We need the pinion for the first stage of a conveyor gearbox. It sits on the front end of a hollow steel input shaft.

- It takes 7 Nm at 1,400 rpm, steady, for 8,000 hours in gear oil.
- It drives a wheel at 340 rpm. The wheel has 70 teeth of module 1, a left-hand helix of 18°, a profile shift of -0.3 and a 12 mm face. The axes are 45.74 mm apart, and the middle of the wheel's face lies 10 mm in front of the shaft's end.
- The shaft's bore is 14 mm to a depth of 16 mm, 12 mm to a depth of 23 mm, then 11 mm.
- Behind that bore is the space for the motor's shaft. Oil stands above the axis and must not get through, even with the motor off.
- The pinion is already on its shaft when it is turned into mesh, endways.
- Yearly need: 5,000.

One small part has to carry the teeth, take the shaft's drive and plug its bore. The centre distance fixes the teeth: 2 x 45.74 x cos 18° = 87, less the wheel's 70, leaves 17. They are right-handed, with a shift of +0.3 that balances the wheel's and thickens the roots. A 14 mm face covers the wheel's 12 mm with 1 mm over at each end. The tooth ends are chamfered by 0.5 mm, to slide into mesh.

Behind the teeth, a 16 mm collar stops against the shaft's end. It is level with the tooth root, so the hob can run out over it.

The shank is ground to 14.02 mm, 0.02 mm tight in the bore. Its 12.5 mm of plain land centres the pinion and seals the oil out. The knurled 12 mm tip bites into the narrower bore, so the drive doesn't rest on friction alone.

I turn it from 20MnCr5 bar, hob it and case harden it. Centre holes in both ends serve hobbing and grinding.

The part in FreeCAD (millimetres):

```python
"""First pinion.

z runs along the axis toward the motor, from the gearbox's output face; the input shaft's front end is at z = 181.
The knurl on the tip is drawn plain.
"""

import FreeCAD as App
import Part
from FreeCAD import Vector
from math import atan2, cos, degrees, hypot, pi, radians, sin, sqrt, tan

FIRM, TIGHT = 0.02, 0.04  # interference on the diameter, for the ground shank and the knurled tip
EDGE = 0.5
RELIEF = 2
RELIEF_DEPTH = 0.2
PRESSURE_ANGLE = 20
BACKLASH = 0.07
SHIFT = 0.3
TEETH, MODULE, HELIX, WIDTH = 17, 1, 18, 14  # helix: + is right-handed
MESH_1_AT = 171
B6005_AT = 182  # the input shaft's front bearing, 1 mm behind the shaft's end
SHANK_D, SHANK_LENGTH, KNURL_D, KNURL_LENGTH = 14, 15, 12, 7  # the first pinion's ground shank centres and seals, its knurled tip drives
CENTRE_HOLE = 4

PITCH_RADIUS = TEETH * MODULE / cos(radians(HELIX)) / 2
TIP_D = round(2 * (PITCH_RADIUS + MODULE * (1 + SHIFT)), 2)
LEAD = 2 * pi * PITCH_RADIUS / tan(radians(HELIX))

GEAR_START = MESH_1_AT - WIDTH / 2
GEAR_END = MESH_1_AT + WIDTH / 2
INPUT_END = B6005_AT - 1
SHANK_END = INPUT_END + SHANK_LENGTH
KNURL_END = SHANK_END + KNURL_LENGTH


def polar(radius, angle):
    return Vector(radius * cos(radians(angle)), radius * sin(radians(angle)), 0)


def turned(points):
    """The solid of an (r, z) outline about z."""
    outline = [Vector(r, 0, z) for r, z in points]
    face = Part.Face(Part.makePolygon(outline + outline[:1]))
    return face.revolve(Vector(0, 0, 0), Vector(0, 0, 1), 360)


def flank():
    """(radius, degrees from the middle of the gap) from root to tip, as a hob with rounded corners generates it."""
    m, r, slant, alpha = MODULE, PITCH_RADIUS, cos(radians(HELIX)), radians(PRESSURE_ANGLE)
    corner, across = 0.3 * m, atan2(tan(alpha), slant)
    half = lambda v: pi * m / 4 + BACKLASH / 2 + (v - SHIFT * m) * tan(alpha)
    low = (SHIFT - 1.25) * m + corner
    high = (sqrt((TIP_D / 2) ** 2 - (r * cos(across)) ** 2) - r * sin(across)) * sin(across)
    rack = [(half(low) - corner / cos(alpha) + corner * cos(a), low - corner * sin(a), a) for a in map(radians, (90, 55, 32))]
    rack += [(half(v), v, alpha) for v in (low + (high - low) * k / 5 for k in range(6))]
    touch = [(u / slant, v, -v * slant / tan(a)) for u, v, a in rack]
    return [(hypot(x, r + v), degrees(atan2(x, r + v) - (x - u) / r)) for u, v, x in touch]


def spline(points):
    curve = Part.BSplineCurve()
    curve.interpolate(points)
    return curve.toShape()


def toothed():
    """Helical teeth about z, up from z = 0, with a gap on +x in the middle of their width."""
    side, pitch, twist = flank(), 360 / TEETH, 360 * WIDTH / LEAD
    (root, foot), (tip, top) = side[0], side[-1]
    edges = []
    for gap in (k * pitch - twist / 2 for k in range(TEETH)):
        edges.append(Part.Arc(*(polar(root, gap + a) for a in (-foot, 0, foot))).toShape())
        edges.append(spline([polar(radius, gap + a) for radius, a in side]))
        edges.append(Part.Arc(*(polar(tip, gap + a) for a in (top, pitch / 2, pitch - top))).toShape())
        edges.append(spline([polar(radius, gap + pitch - a) for radius, a in reversed(side)]))

    # a straight sweep, turned by a helix
    spine = Part.Wire([Part.makeLine(Vector(0, 0, 0), Vector(0, 0, WIDTH))])
    sweep = Part.BRepOffsetAPI.MakePipeShell(spine)
    sweep.setAuxiliarySpine(Part.makeHelix(LEAD, WIDTH, 1), False, 0)
    sweep.add(Part.Wire(edges))
    sweep.build()
    sweep.makeSolid()
    return sweep.shape()


# The teeth, with their tips chamfered at both ends
r = TIP_D / 2
gear = toothed().translated(Vector(0, 0, GEAR_START))
for end, way in ((GEAR_START, -1), (GEAR_END, 1)):
    gear = gear.cut(turned([(r - EDGE - 1, end + way), (r + 1, end + way), (r + 1, end - way * (EDGE + 1))]))

# The stepped shaft above the teeth, with a groove at each shoulder, before the ground shank and before the knurl
shank_r, knurl_r = (SHANK_D + FIRM) / 2, (KNURL_D + TIGHT) / 2
shank_groove_r, knurl_groove_r = SHANK_D / 2 - RELIEF_DEPTH, KNURL_D / 2 - RELIEF_DEPTH
shaft = turned([
    (0, GEAR_END),
    (16 / 2, GEAR_END),
    (16 / 2, INPUT_END),
    (shank_groove_r, INPUT_END),
    (shank_groove_r, INPUT_END + RELIEF),
    (shank_r, INPUT_END + RELIEF),
    (shank_r, SHANK_END - EDGE),
    (shank_r - EDGE, SHANK_END),
    (knurl_groove_r, SHANK_END),
    (knurl_groove_r, SHANK_END + RELIEF),
    (knurl_r, SHANK_END + RELIEF),
    (knurl_r, KNURL_END - EDGE),
    (knurl_r - EDGE, KNURL_END),
    (0, KNURL_END),
])
pinion = shaft.fuse(gear)

# Centre holes in both ends
for end, way in ((GEAR_START, -1), (KNURL_END, 1)):
    depth = CENTRE_HOLE * cos(radians(30))
    pinion = pinion.cut(Part.makeCone(CENTRE_HOLE / 2, 0, depth, Vector(0, 0, end), Vector(0, 0, -way)))

result = pinion
Part.show(result)
```
